The cabinet under a floor-standing assembly machine needs members that tie its left and right corner posts together, at top and bottom, front and rear. The posts are 40 mm square with 3 mm corner radii and stand 560 mm apart, face to face. The member must lie flush with them in front and behind. A flat deck rests on the upper members, and thin panels close the openings between them.

Worst case: the whole weight above the cabinet, 1.6 kN, bears on the middle of one member.

The frame is welded shut and then coated in an oven. It lives indoors in the dry. We need 80 a year.

Flush faces call for the posts' own section, so this is 40 mm square S235 tube, sawn square to 560 mm. Only the wall is left to choose.

With 2 mm, the worst load gives 1,600 N × 560 / 4 = 224 N m. At mid-length that is about 68 MPa, which leaves S235 more than three times in hand. A heavier wall would only add mass.

Welding closes both ends. Air trapped inside would blow through the last weld and again push out in the oven, so one wall has a 4 mm vent at mid-length. The 68 MPa already allows for that hole. There is nothing else to machine: one saw length and one drilled hole.

The part in CadQuery (millimetres):

```python
"""Cross tube."""

import cadquery as cq

DECK_W = 640
TUBE = 40
TUBE_WALL = 2
TUBE_R = 3
BAY_W = DECK_W - 2 * TUBE
VENT_D = 4

length = BAY_W

bore = (
    cq.Workplane("XY")
    .rect(TUBE - 2 * TUBE_WALL, TUBE - 2 * TUBE_WALL)
    .extrude(length)
    .edges("|Z")
    .fillet(TUBE_R - TUBE_WALL)
)

part = (
    cq.Workplane("XY")
    .rect(TUBE, TUBE)
    .extrude(length)
    .edges("|Z")
    .fillet(TUBE_R)
    .cut(bore)
    .faces(">X")
    .workplane(origin=(0, 0, length / 2))
    .hole(VENT_D, TUBE_WALL)
)

result = part
```
